In a stapler's strip feed, an air cylinder lies beside the track and must move a pusher inside it by 145 mm; this part connects the two and is needed 200 times a year. Measured across (y) from the track's centre and up (z) from the nose tip, the pusher's side face is at y 2.9 with two M4 threads at z 45.7, 17.3 mm apart along the travel; the track's fixed wall stands between y 3.1 and 6.1 up to z 41, and a cover lies above at z 55.8. The cylinder's 4 mm rod, threaded M4, runs parallel to the travel at y 19, z 36, level with a point 6.8 mm behind the front thread, and pulls or pushes with up to 55 N.

The rod lies lower than the wall's top, so the part has to reach over the wall and down again. I mill it from a block of 6061: a flat foot against the pusher, and a lug 6 mm thick that slopes down to the rod.

The foot's underside is at z 41.5, 0.5 mm above the wall. It is 26 mm long, for the two M4 screws. At 55 N the rod's offset of 16.1 mm makes 0.9 N·m, which the screws take as a pair of 51 N.

Where the lug leaves the foot it is 8.5 mm high. There 55 N at 11 mm gives 605 N·mm over 51 mm³, or 12 MPa in bending. The rod also lies 9.75 mm below the middle of this section and twists it with 536 N·mm, which over 70 mm³ makes 7.7 MPa of shear. Together they count as 18 MPa, so aluminium is ample and keeps the moving mass low.

The rod screws into a thread through the full 6 mm, and a nut locks it. This lets the pusher's end position be set at assembly.

CAD program (FreeCAD, mm):

```python
"""Dog. Reaches over the far rail from the pusher to the long cylinder's rod"""

import math
import FreeCAD as App
import Part
from FreeCAD import Vector

X = Vector(1, 0, 0)
Y = Vector(0, 1, 0)
CLEARANCE = {2: 2.4, 2.5: 2.9, 3: 3.4, 4: 4.5, 6: 6.6}
CROWN = 5.8
PUSHER_X1 = 323
DOG_X0, DOG_LUG_XS, DOG_ZS, DOG_Y, DOG_SCREWS, DOG_SCREW_Z = 297, (305, 311), (41.5, 50), 8, (301.2, 318.5), 45.7
LONG_Y = 19
LONG_Z = 36


def profile(x, *corners):
    """A face across x through corners (y, z) or (y, z, radius)."""
    points = [Vector(x, c[0], c[1]) for c in corners]
    arcs, ends = [], []
    for i, c in enumerate(corners):
        p = points[i]
        if len(c) < 3:
            arcs.append(None)
            ends.append((p, p))
            continue
        r = c[2]
        a = (points[i - 1] - p).normalize()
        b = (points[(i + 1) % len(points)] - p).normalize()
        half = a.getAngle(b) / 2
        start = p + a * (r / math.tan(half))
        end = p + b * (r / math.tan(half))
        middle = p + (a + b).normalize() * (r / math.sin(half) - r)
        arcs.append(Part.Arc(start, middle, end).toShape())
        ends.append((start, end))
    edges = []
    for i, arc in enumerate(arcs):
        if arc:
            edges.append(arc)
        edges.append(Part.makeLine(ends[i][1], ends[(i + 1) % len(ends)][0]))
    return Part.Face(Part.Wire(edges))


def slab(xs, ys, zs):
    return Part.makeBox(xs[1] - xs[0], ys[1] - ys[0], zs[1] - zs[0], Vector(xs[0], ys[0], zs[0]))


DOG_SPOTS = [(x, DOG_SCREW_Z) for x in DOG_SCREWS]
DOG_LUG = DOG_LUG_XS[1] - DOG_LUG_XS[0]
DOG_HOLES = [Part.makeCylinder(CLEARANCE[4] / 2, DOG_Y - CROWN / 2, Vector(x, DOG_Y, z), -Y) for x, z in DOG_SPOTS]
DOG_HOLES.append(Part.makeCylinder(4 / 2, DOG_LUG, Vector(DOG_LUG_XS[0], LONG_Y, LONG_Z), X))

dog = slab((DOG_X0, PUSHER_X1), (CROWN / 2, DOG_Y), DOG_ZS)
lug = (DOG_Y, DOG_ZS[0]), (DOG_Y + 3.5, DOG_ZS[0], 4.2), (LONG_Y - 4.5, LONG_Z - 5, 2), (LONG_Y + 5, LONG_Z - 5, 3), (LONG_Y + 5, LONG_Z + 5, 3), (DOG_Y + 5, DOG_ZS[1], 3), (DOG_Y, DOG_ZS[1])
dog = dog.fuse(profile(DOG_LUG_XS[0], *lug).extrude(X * DOG_LUG)).removeSplitter()
dog = dog.cut(DOG_HOLES)

result = dog
Part.show(result)
```
